Design the driving pulley for the wrist-roll belt of a robot arm. It sits on a servo motor whose 14 mm shaft stands 30 mm out of the mounting face, with a shoulder of 19 mm diameter at 5 mm, an M5 thread in its end, and a key 5 mm wide that stands 2 mm proud from 7 to 23 mm. The belt is a 5 mm round-tooth type, 9 mm wide, running one to one onto a 22-tooth pulley that guides the belt's far edge; its middle lies 56.5 mm from the mounting face, well past the shaft's end. Peak torque is 3.3 N m. The pulley is fitted to the motor first and must pass a 60 mm hole with it, and the belt is slipped on afterwards from the free end. We need 500 a year.

Since the belt runs beyond the shaft, the pulley has to be a long sleeve: 59 mm overall, with a 26 mm hub and the teeth at its far end. I turn it from C45 and mill the 22 grooves.

Inside, a 5 mm web closes the bore 25.5 mm deep. The shaft fills only 25 mm of that, so an M5 screw through the web pulls the hub hard against the shaft's shoulder. With 6 kN and a friction of 0.1 at about 8.3 mm radius, that joint alone carries 5 N m, and the key isn't hammered when the motor reverses.

The web also makes the keyway blind, so it is slotted into a 6 mm cross hole that gives the tool its run-out. The keyway ends 1.5 mm past the hole's middle, where the hole is still 5.2 mm wide and takes in the keyway's whole 5 mm. A 4.8 mm hole would be only 3.7 mm wide there, and the tool's corners would stop in solid steel. There is one 40 mm rim, on the motor's side; the other pulley guides the far edge. The free end has a 2 mm taper over which the belt is led on.

The model, in FreeCAD:

```python
"""Long motor pulley. Its teeth begin at z = 0, 51 mm from the motor's mounting face; the hub points down, to the motor."""

import math
import FreeCAD as App
import Part
from FreeCAD import Vector

CLEARANCE = 5.5  # M5
SHAFT = 14, 30  # diameter, length
KEY = 5, 2, 7, 23  # DIN 6885 A: width, height over the shaft, from z, to z
SHAFT_SHOULDER = 5
PLATE_STEP = -136
BELT_PITCH = 5
BELT_LAND = 0.57
GROOVE = 1.6, 2.2  # radius and depth
ARM_TEETH, PULLEY_FACE, ARM_PULLEY_RIM, PULLEY_NOSE = 22, 11, 40, 2
ARM_PULLEY_D = round(ARM_TEETH * BELT_PITCH / math.pi - 2 * BELT_LAND, 2)
ROLL_BELT_X = -85  # where the pulley's teeth begin, along the arm; on the same scale, PLATE_STEP is this motor's mounting face
PULLEY_WEB = 5
PULLEY_GRIP = PULLEY_WEB + 0.5  # the screw clamps a motor's pulley against the shaft's shoulder, with 6 kN
PULLEY_SEAT = SHAFT[1] - SHAFT_SHOULDER + PULLEY_GRIP - PULLEY_WEB
PULLEY_KEYWAY = KEY[3] - SHAFT_SHOULDER + 1
KEY_WIDTH = 5
HUB_D = 26
EDGE = 0.3

start = PLATE_STEP + SHAFT_SHOULDER - ROLL_BELT_X
end = PULLEY_FACE + PULLEY_NOSE
seat = start + PULLEY_SEAT
hub_r, rim_r, teeth_r = HUB_D / 2, ARM_PULLEY_RIM / 2, ARM_PULLEY_D / 2
bore_r, recess_r = 14.02 / 2, 14 / 2


def turn():
    """Revolves the corners (radius, z) along the outside and back along the inside, with the edges broken."""
    corners = [
        (hub_r - EDGE, start), (hub_r, start + EDGE), (hub_r, -1.5),
        (rim_r - EDGE, -1.5), (rim_r, -1.5 + EDGE), (rim_r, -EDGE), (rim_r - EDGE, 0),
        (teeth_r, 0), (teeth_r, end - PULLEY_NOSE), (teeth_r - PULLEY_NOSE, end),
        (recess_r + EDGE, end), (recess_r, end - EDGE), (recess_r, seat + PULLEY_WEB),
        (0, seat + PULLEY_WEB), (0, seat),
        (bore_r, seat), (bore_r, start + EDGE), (bore_r + EDGE, start),
    ]
    points = [Vector(r, 0, z) for r, z in corners]
    profile = Part.Face(Part.makePolygon(points + points[:1]))
    return profile.revolve(Vector(0, 0, 0), Vector(0, 0, 1), 360)


def grooves(d, teeth, face):
    radius, depth = GROOVE
    inner, outer = d / 2 - depth, d / 2 + depth
    a, b = Vector(inner + radius, -radius, 0), Vector(outer, -radius, 0)
    c, e = Vector(outer, radius, 0), Vector(inner + radius, radius, 0)
    outline = Part.Wire([
        Part.LineSegment(a, b).toShape(),
        Part.LineSegment(b, c).toShape(),
        Part.LineSegment(c, e).toShape(),
        Part.Arc(e, Vector(inner, 0, 0), a).toShape(),
    ])
    groove = Part.Face(outline).extrude(Vector(0, 0, face))
    return [groove.rotated(Vector(0, 0, 0), Vector(0, 0, 1), 360 * k / teeth) for k in range(teeth)]


def keyway(width, reach, start, end):
    return Part.makeBox(reach, width, end - start, Vector(0, -width / 2, start))


def run_out(d, z):
    """The cross hole in a hub of diameter d in which a blind keyway ends."""
    r = (KEY_WIDTH + 1) / 2  # it takes in the corners of the keyway's end
    return Part.makeCylinder(r, 7, Vector(d / 2, 0, z), Vector(-1, 0, 0))


pulley = turn()
pulley = pulley.cut(grooves(ARM_PULLEY_D, ARM_TEETH, end))
pulley = pulley.cut(keyway(KEY[0], SHAFT[0] / 2 + KEY[1] + 0.3, start, start + PULLEY_KEYWAY))
pulley = pulley.cut(run_out(HUB_D, start + PULLEY_KEYWAY - 1.5))
pulley = pulley.cut(Part.makeCylinder(CLEARANCE / 2, PULLEY_WEB, Vector(0, 0, seat)))

result = pulley.removeSplitter()
Part.show(result)
```
